We need the bottom of a battery cradle for a drone. A 4 kg pack, 165 x 90 mm in plan, is dropped in from above and stands on it. Measured from the pack's centre, four upright 10 mm square posts stand at x ±79, y ±51, each with an M3 thread in its foot; the floor hangs from these. A hook-and-loop strap, 25 mm wide and 1.2 mm thick, runs around the pack across its 90 mm side at x = 0 and has to pass under the floor.

In the hardest climb, at full thrust with the tank empty, the pack presses with 124 N. The place is open to spray and rinse water, which must not stand under the pack. Mass counts. One per aircraft, 400 a year.

A flat plate does this job: 168 x 112 mm, the outer size of the four posts, laser-cut from 1.5 mm 5052-H32, tumbled and anodised. Four 3.4 mm holes at the posts take the M3 screws.

Three windows of 36 x 66 mm remove mass and let water out. They leave bars 14 mm wide between them and 16 mm at the ends. The inner bars end on the long sides, which span 158 mm between the screws and bow under load, so the stiff pack comes to stand on the plate's ends, close to the posts. Each corner there takes 124 / 4 = 31 N about 10 mm from its screw. That is 310 N mm on a strip of 16 x 1.5 mm, or 52 MPa, where 5052-H32 yields at some 190 MPa. The windows' corners have 4 mm radii.

The strap passes two slots of 27 x 3.5 mm. Their inner edges lie 45 mm from the centre, flush with the pack's sides, so the strap goes straight down and pulls the pack onto the plate. Between each slot and the middle window 12 mm of metal remains for the strap to bear on, and 7.5 mm is left outside the slot.

The model, in CadQuery:

```python
"""Cradle floor."""

import cadquery as cq

CLEAR = {3: 3.4, 4: 4.5, 5: 5.5}  # ISO 273 medium
BEAM_T = 10
BEAM_YS = (-84, 62, 184)
POST = 10
POST_X = 79
POST_YS = (BEAM_YS[1] + BEAM_T, BEAM_YS[2] - BEAM_T)
CRADLE_T = 1.5
BATTERY = (165, 90, 206)
STRAP_SLOT = (27, 3.5)

CRADLE_W, CRADLE_L = 2 * POST_X + POST, POST_YS[1] - POST_YS[0] + POST


def cutter(points, wide, high):
    return (
        cq.Workplane("XY")
        .pushPoints(points)
        .rect(wide, high)
        .extrude(CRADLE_T)
        .edges("|Z")
        .fillet(min(4, 0.4 * high))
    )


windows = cutter([(x, 0) for x in (-50, 0, 50)], 36, 66)
slots = cutter([(0, s * (BATTERY[1] + STRAP_SLOT[1]) / 2) for s in (-1, 1)], *STRAP_SLOT)

result = (
    cq.Workplane("XY")
    .box(CRADLE_W, CRADLE_L, CRADLE_T, centered=(True, True, False))
    .edges("|Z")
    .fillet(2)
    .faces(">Z")
    .workplane(origin=(0, 0, 0))
    .rect(2 * POST_X, CRADLE_L - POST, forConstruction=True)
    .vertices()
    .hole(CLEAR[3])
    .cut(windows)
    .cut(slots)
)
```
